This part frames the tall bays of a condiment caddy, 69 mm above the table, and keeps sauce bottles from toppling out. Taking the caddy's middle as datum, it is welded round 3 mm uprights: seven at the front, centred 96.65 mm forward, and four on each side, 97.65 mm to the left and 39.65 mm to the right. Seven posts 27.5 mm behind the middle touch it from outside. The front and rear rows are spaced 20.5 mm, from 86 mm left to 37 mm right. Three straight 3.8 mm wires butt against its inner faces and are cut 1 mm longer than their spans; one of them, 3.1 mm right of the middle, pulls the rear side up with 40 N when the caddy is lifted. 30,000 are needed a year.

The uprights outline a rectangle, so the rim is one wire with four equal bends in one plane, 124 x 144 mm on its centre line. C10C wire of 3.8 mm is stiffer than the uprights, yet close enough in gauge for resistance welding. The 40 N pull acts between two posts, 7.1 mm from the nearer: 40 × 7.1 × 13.4 / 20.5 / 5.39 gives about 35 MPa.

The corner radius is 6 mm on the centre line. That leaves 4.1 mm inside, more than one wire diameter, and the front and rear sides stay straight as far as the last upright at 37 mm.

The inner wires are longer than the spans they fill, so a closed ring would not pass over them. The rim comes off the wire former open, is sprung round them, and is closed last by a butt weld on its left side, dressed flush.

CAD program (CadQuery, mm):

```python
"""Bottle rim."""

import cadquery as cq

RIB_D = 3                               # ribs and posts
RIM_D = 3.8                             # rims, rails and handle
RIM_R = 6
BITE = 0.05                             # in the jig
TOUCH = (RIB_D + RIM_D) / 2 - BITE      # between the centres of a thin and a thick wire
DEPTH = 200                             # along x; 203 over the rims, once they have drawn up to the napkin posts
WIDTH = 202                             # along y
SHAKER_W = 58                           # takes shakers of up to 50 between its rim and the tips of the ribs
LONG_PITCH = 27.5
SPLIT_Y = WIDTH / 2 - SHAKER_W
POST_X = -LONG_PITCH                    # a napkin post on each cross rib
BOTTLE_BAY = (POST_X + TOUCH, DEPTH / 2, -WIDTH / 2, SPLIT_Y)

back, front, left, right = BOTTLE_BAY

# A frame that is closed by a butt weld on its left side, dressed flush
path = (
    cq.Workplane("XY")
    .moveTo(back + RIM_R, left)
    .lineTo(front - RIM_R, left)
    .tangentArcPoint((front, left + RIM_R), relative=False)
    .lineTo(front, right - RIM_R)
    .tangentArcPoint((front - RIM_R, right), relative=False)
    .lineTo(back + RIM_R, right)
    .tangentArcPoint((back, right - RIM_R), relative=False)
    .lineTo(back, left + RIM_R)
    .tangentArcPoint((back + RIM_R, left), relative=False)
    .close()
)
rim = (
    cq.Workplane("YZ", origin=(back + RIM_R, left, 0))
    .circle(RIM_D / 2)
    .sweep(path)
)

result = rim
```
